Design the piece that closes the underside of a router's front fascia, between its two side cheeks.

- The cheeks stand 1,497 mm apart inside. Datum: their lower front corner.
- From there the cheeks' edge runs 93 mm straight back, and 67 mm straight up. It then slopes forward, toward the foot of the leaning front panel 36 mm ahead of the datum and 123 mm up, but ends 16 mm ahead and 92 mm up. From there it rises straight to the panel's rounded corner, 27 mm higher.
- The front panel runs into the cheeks through corners of 20 mm radius, which lean with it and end at its foot.
- Two brackets 40 mm wide, centred 600 mm either side of the middle, carry the piece from below. They reach from 55 mm behind the datum to the back.
- It bears its own weight, and knocks from feet and brooms.
- It is seen from the front, so no joint may run along its length. 300 a year.

One sheet, bent twice, follows the cheeks' edge and leaves no lengthwise joint: a floor 93 mm deep, an upright face, and a strip that leans forward at 33° to meet the front panel's foot. The two bends also stiffen a piece 1.5 m long, so 1.5 mm DC01 is enough. It is laser-cut, bent, welded into the fascia and powder-coated with it.

The full 1,497 mm width brings the ends against the cheeks' inner faces, where the welds lie out of sight. The floor runs back over both brackets and gives them a flat face to weld to.

The leaning strip would stick out past the fascia's rounded corners if its ends were square. Each top corner is therefore cut back 18.5 mm over the last 29 mm of the slope, in six straight cuts that stay within 0.3 mm of the curve.

Where the rounded corners end at the panel's foot, a three-cornered hole stays open at each end, 27 mm high and 20 mm deep, between the strip, the cheek and the foot of the corner. A tongue on the strip can't fill it, since it would have to fold along a curve. The fascia's designer is therefore asked to carry the cheeks' sloping edge on through both bends of the blank: 22 mm below the panel's foot where the bend meets the cheek, running out to nothing at the front. The strip's ends are cut to meet these longer bends, and are welded to them. Until the fascia's blank is changed, both holes stay open, so the piece isn't made before then.

The model, in build123d:

```python
"""Fascia sill."""

import math
from build123d import *

RIGHT, LEFT, BACK, FRONT, UP, DOWN = (Vector(v) for v in ((1, 0, 0), (-1, 0, 0), (0, 1, 0), (0, -1, 0), (0, 0, 1), (0, 0, -1)))
SHEET = 1.5
FOLD = 2 * SHEET  # outer radius of a cover's bends
FASCIA_HALF, FASCIA_L, FASCIA_LEAN, FASCIA_ROUND = 750, 500, 10, 20
FASCIA_Y = -4
FASCIA_TOP = 720
FASCIA_BACK = 38
FASCIA = Plane((0, FASCIA_Y, FASCIA_TOP), x_dir=RIGHT, z_dir=BACK.rotate(Axis.X, -FASCIA_LEAN))  # y runs down the face
SILL_Y, SILL_LOW, SILL_TOP = -55, 105, 172


def outline(points):
    """A face in XY through corners (x, y) or (x, y, radius)."""
    spots = [Vector(p[0], p[1]) for p in points]
    corners = []
    for i, p in enumerate(points):
        if len(p) < 3:
            corners.append([spots[i]])
            continue
        a, b = ((spots[k % len(spots)] - spots[i]).normalized() for k in (i - 1, i + 1))
        half = math.radians(a.get_angle(b)) / 2
        corners.append([spots[i] + v * p[2] for v in (a / math.tan(half), (a + b).normalized() * (1 / math.sin(half) - 1), b / math.tan(half))])
    edges = []
    for corner, following in zip(corners, corners[1:] + corners[:1]):
        if len(corner) == 3:
            edges.append(Edge.make_three_point_arc(*corner))
        if (corner[-1] - following[0]).length > 1e-6:
            edges.append(Edge.make_line(corner[-1], following[0]))
    return Face(Wire(edges))


def rect(w, h, r=0, at=(0, 0)):
    return [(at[0] + a * w / 2, at[1] + b * h / 2, r)[:3 if r else 2] for a, b in ((-1, -1), (1, -1), (1, 1), (-1, 1))]


def pad(plane, points, thick, mode=Mode.ADD):
    """Extrudes a sketched outline."""
    add(Solid.extrude(plane * outline(points), plane.z_dir * thick), mode=mode)


def block(x0, x1, y0, y1, z0, z1, mode=Mode.ADD):
    with Locations(((x0 + x1) / 2, (y0 + y1) / 2, (z0 + z1) / 2)):
        Box(abs(x1 - x0), abs(y1 - y0), abs(z1 - z0), mode=mode)


def flange(plane, a, b, angle, shape, t=SHEET, r=SHEET):
    """Bends a wall up from the edge a-b of a sheet that lies on the plane, left of that edge.
    shape: the wall's length, or its corners (along the edge from its middle toward a, outward)."""
    a, b = plane.from_local_coords(a), plane.from_local_coords(b)
    edge, width, rise = Plane((a + b) / 2, x_dir=a - b, z_dir=plane.z_dir).location, (a - b).length, t + r if angle > 0 else -r
    add(edge * Solid.revolve(Plane.XZ * outline(rect(width, t, at=(0, t / 2))), abs(angle), Axis((0, 0, rise), (angle, 0, 0))))
    wall = Plane(edge * Pos(0, 0, rise) * Rot(angle, 0, 0) * Pos(0, 0, -rise))
    pad(wall, shape if isinstance(shape, list) else rect(width, shape, at=(0, shape / 2)), t)
    return wall


half = FASCIA_HALF - SHEET
slope = FASCIA.from_local_coords((0, FASCIA_L + 1)) - Vector(0, SILL_Y, SILL_TOP)
angle = slope.get_angle(UP)
setback = SHEET * math.tan(math.radians(angle / 2))
high, long = SILL_TOP - SILL_LOW - setback, slope.length - setback
corner = -FASCIA_ROUND / slope.normalized().dot(FASCIA.z_dir)  # length of the strip beside the fascia's bends, once these are carried down to it
face = Plane((0, 0, 0), x_dir=LEFT, z_dir=BACK)
with BuildPart() as sill:
    block(-half, half, 0, SHEET, FOLD, high)
    flange(face, (-half, FOLD), (half, FOLD), 90, FASCIA_BACK - SILL_Y - FOLD)
    turn = [math.radians(d) for d in range(0, 91, 15)]
    edge = [(half, 0)] + [(half - (FASCIA_ROUND - SHEET) * (1 - math.cos(a)), long - corner * (1 - math.sin(a))) for a in turn]
    flange(face, (half, high), (-half, high), -angle, edge + [(-u, v) for u, v in edge[::-1]])

result = sill.part
```
